The battery of a pool robot weighs 1.18 kg and lies flat in a sealed box, held down by a strap. It must not rattle or rub, and the spread in its height has to be taken up. Please design the cushion; two go under the pack and two on top. The pack is 148 x 68 mm in plan. Its faces above and below follow the round cells, which lie across its length: crests 18.5 apart, with hollows about 2.4 deep between them. Once the strap is screwed down the gap is 2.8 at the crests of each face. Each cushion's centre lies 55 from the middle of the pack's length. Allow for a knock of 10 g when the robot is set down hard. The box stays dry and may get warm. Total 80,000 a year.

A soft pad that is thicker than its gap does the whole job, so I die-cut it from 4 mm foam. In the 2.8 gap over the crests it is squeezed by 30%, and less beside them. That leaves over a millimetre before it goes loose if a pack is thin, and something to give if one is thick.

Each pad is 30 x 60. It spans most of the pack's 68 width, so the pack can't rock, and stays 4 inside its edges. Each pad bears on two crests, in strips about 9 wide and 60 long. A 10 g knock is 1.18 x 98 = 116 N on two pads, or 116 / (4 x 9 x 60) = 0.05 N/mm², a pressure that soft foam can take for a moment; the strips widen as the cells sink in.

The corners are rounded to 4, so that they don't lift once the pad is glued to the pack. One size serves above and below.

The part in FreeCAD (millimetres):

```python
"""Battery pad."""

import FreeCAD as App
import Part
from FreeCAD import Vector

PAD = (30, 60, 4)

width, length, height = PAD
r = 4

pad = Part.makeBox(width, length, height, Vector(-width / 2, -length / 2, 0))
corners = [e for e in pad.Edges if e.BoundBox.ZLength > height / 2]
pad = pad.makeFillet(r, corners)

result = pad
Part.show(result)
```
